- Carries the swinging clapper of a 3 inch check valve.
- Datum: the closed end of a blind 8 mm bore in the valve body.
- The bore supports the part from 0 to 12.6 mm and again from 59.4 to 74 mm. Beyond that it opens into a threaded port, whose plug ends at about 81 mm.
- The clapper has two ears, each 4 mm thick, at 14 to 18 mm and 54 to 58 mm, with slots 8.5 mm wide.
- The clapper swings 83° and must move freely after years at rest.
- Load: the seat takes the pressure when shut. Allow 1,000 N from the first rush of water.
- Wet, with no lubrication.
- It must come out for service through the port.
- Quantity: 600 a year.

The pin may not seize after years in water, so it is stainless 304 and runs loose: 7.9 mm in the 8 mm bore.

Strength is not the limit. Each ear passes on 500 N, 3.4 mm from its support, which gives 1,700 N mm / 48 mm³ = 35 MPa.

The length is 80 mm in a space of about 81 mm. The pin fills both supports to within 1 mm wherever it drifts, and the plug can tighten fully without jamming it. It needs no head, groove or clip, because the blind end and the plug already hold it.

It comes out through the port by an M4 thread in the end toward the plug. The blind bore lets nothing push it from behind, and a plain end would give a tool in the port nothing to pull. For service the cover over the valve's 94 mm side opening comes off too, since the clapper leaves that way. This bares the 36 mm of pin between the ears, but the clapper's spring covers 11 mm in the middle. Pliers would have only 12.5 mm of smooth, wet pin on each side of it, too little to rely on if rust in the iron bore holds the pin.

With the plug out, an M4 x 40 screw goes 8 mm into the pin. It then reaches from 72 to 112 mm, 20 mm beyond the port's face at 92 mm, and the pin is drawn out by it. The hole leaves 1.95 mm of wall round the thread and ends at 69 mm, 11 mm beyond the nearer ear, so the stress at the ears stays as it is.

It is sawn from bar, faced and ground to size for a smooth bearing surface. A 0.5 mm chamfer at each end guides it through the ears and into the far support. One end is drilled 3.3 mm, 11 mm deep, and tapped M4, 8 mm deep. The pin goes in with its plain end first, so that the thread faces the plug.

The model, in FreeCAD:

```python
"""Hinge pin."""

import FreeCAD as App
import Part
from FreeCAD import Vector

PIN_D = 8
PIN_L = 80
PULL_DRILL = 3.3  # for M4, tapped 8 deep
PULL_DEEP = 11

d = PIN_D - 0.1
length = PIN_L

pin = Part.makeCylinder(d / 2, length)
rims = [e for e in pin.Edges if isinstance(e.Curve, Part.Circle)]
pin = pin.makeChamfer(d / 16, rims)

# the end toward the plug
pull_hole = Part.makeCylinder(PULL_DRILL / 2, PULL_DEEP, Vector(0, 0, length - PULL_DEEP))

result = pin.cut(pull_hole)
Part.show(result)
```
